Closes the left end of the splash hood over a robot's roller brush, and ties the hood to the arm that carries the brush.

Datum: the beam's axis and left end; x is negative forward, z up, in mm.
- Hood: 1.5 mm aluminium, ending flush with the beam. Its outer corners (x, z): (-177, 40), (-177, 89), (-70, 89), (-36, 73), (-20, 48), (-9, 21.5). The two are joined for good.
- Arm: 10 thick, outside the beam's end. Its top face lies at z 4 from x -71 to -10, between shoulders that rise to z 20. M4 thread from above at x -60, 5.5 outside the end.
- Brush bearing: 32 across, axis at (-90, 0); it reaches 5.5 inside the beam's end.
- An edge sensor inside the hood needs an M3 screw at (-150, 46). A spare M3 screw is kept at (-19, 13), with a nut inside.
- The hood lifts straight off for service.
- Spray and sun; 200 a year.

The hood lifts off upward, so this plate must be open below and rest on the arm from above. I cut it from the hood's own 1.5 mm 5052, which welds to it without burning through a thinner partner, and let its outline follow the hood's inner faces.

The lower edge arches over the brush bearing. The plate's nearest point is 22 mm from the axis, so 6 mm stay free round the 16 mm radius, and the hood comes down without touching.

Behind the arch, a 55 mm wide tab is bent outward and lies on the arm's top face, 3 mm clear of the shoulder at either end. One M4 screw from above holds it, in reach with the hood in place. That 4.5 mm hole lies close to the bend, which would pull it out of round, so it is drilled after bending.

A 3.4 mm hole takes the sensor's screw, and a second one, near the beam, holds the spare. The part is tumbled to break its edges, welded in, and powder-coated with the hood.

CAD program (build123d, mm):

```python
"""Left hood end."""

from build123d import *

CLEAR = {3: 3.4, 4: 4.5, 5: 5.5, 6: 6.6, 8: 9}  # ISO 273 medium holes
THIN = 1.5
BEAM_T = 20
BEAM_H = 40
ARM_T = 10
ARM_TOP = 4
END_TAB_X = -60
HOOD_FRONT, HOOD_LIP, HOOD_TOP = -177, 40, 89
HOOD = [(HOOD_FRONT, HOOD_LIP), (HOOD_FRONT, HOOD_TOP), (-70, HOOD_TOP), (-36, 73), (-20, 48),
        (-9, BEAM_H / 2 + THIN), (BEAM_T / 2, BEAM_H / 2 + THIN)]
END_SENSOR_AT, SPARE_SCREW_AT = (-150, 46), (-19, 13)
LOW = (Align.CENTER, Align.CENTER, Align.MIN)
CUT = Mode.SUBTRACT


def outline(points, radii=0, plane=Plane.XY):
    """A polygon with one radius, or a radius for each corner."""
    radii = radii if isinstance(radii, list) else [radii] * len(points)
    with BuildSketch() as sketch:
        with BuildLine():
            Polyline(*points, close=True)
        make_face()
        for point, radius in zip(points, radii):
            if radius:
                fillet(sketch.vertices().sort_by_distance((*point, 0))[0], radius)
    face = sketch.face()
    return plane * (face if face.normal_at().Z > 0 else -face)


def beside(line, gap):
    """The polyline that runs gap to the right of the given one."""
    ways = [(Vector(*b) - Vector(*a)).normalized() for a, b in zip(line, line[1:])]
    rights = [Vector(way.Y, -way.X) for way in ways]
    moved = [Vector(*p) + (a + b) * (gap / (1 + a.dot(b))) for p, a, b in zip(line, rights[:1] + rights, rights + rights[-1:])]
    return [(p.X, p.Y) for p in moved]


def bent(line, gauge, plane=Plane.XZ, radius=None):
    """The section of bent sheet whose metal lies to the right of the line."""
    radius = radius or gauge
    turns_right = [(b[0] - a[0]) * (c[1] - b[1]) < (b[1] - a[1]) * (c[0] - b[0]) for a, b, c in zip(line, line[1:], line[2:])]
    near = [0, *(radius + gauge * right for right in turns_right), 0]
    far = [0, *(radius + gauge * (not right) for right in turns_right), 0]
    return outline(line + beside(line, gauge)[::-1], near + far[::-1], plane)


END_TAB_Y = 5.5

inner, x0, x1, root = beside(HOOD, THIN)[:-1], -68, -13, ARM_TOP + 4 * THIN
with BuildPart() as part:
    with BuildSketch(Plane.XZ):
        add(outline(inner + [(x1, BEAM_H / 2), (x1, root), (x0, root), (x0, HOOD_LIP)], [0, THIN, THIN, THIN, THIN, 0, 0, 0, 0, 0]))
        with BuildLine():
            ThreePointArc((-135, HOOD_LIP), (-99, 32), (x0, root))
            Polyline((x0, root), (x0, HOOD_LIP), (-135, HOOD_LIP))
        make_face()
        with Locations(END_SENSOR_AT, SPARE_SCREW_AT):
            Circle(CLEAR[3] / 2, mode=CUT)
    extrude(amount=-THIN)
    extrude(bent([(THIN, root), (THIN, ARM_TOP), (-ARM_T, ARM_TOP)], THIN, Plane.YZ.offset(x0)), x1 - x0)
    with Locations((END_TAB_X, -END_TAB_Y, ARM_TOP)):
        Cylinder(CLEAR[4] / 2, THIN, align=LOW, mode=CUT)

result = part.part
```
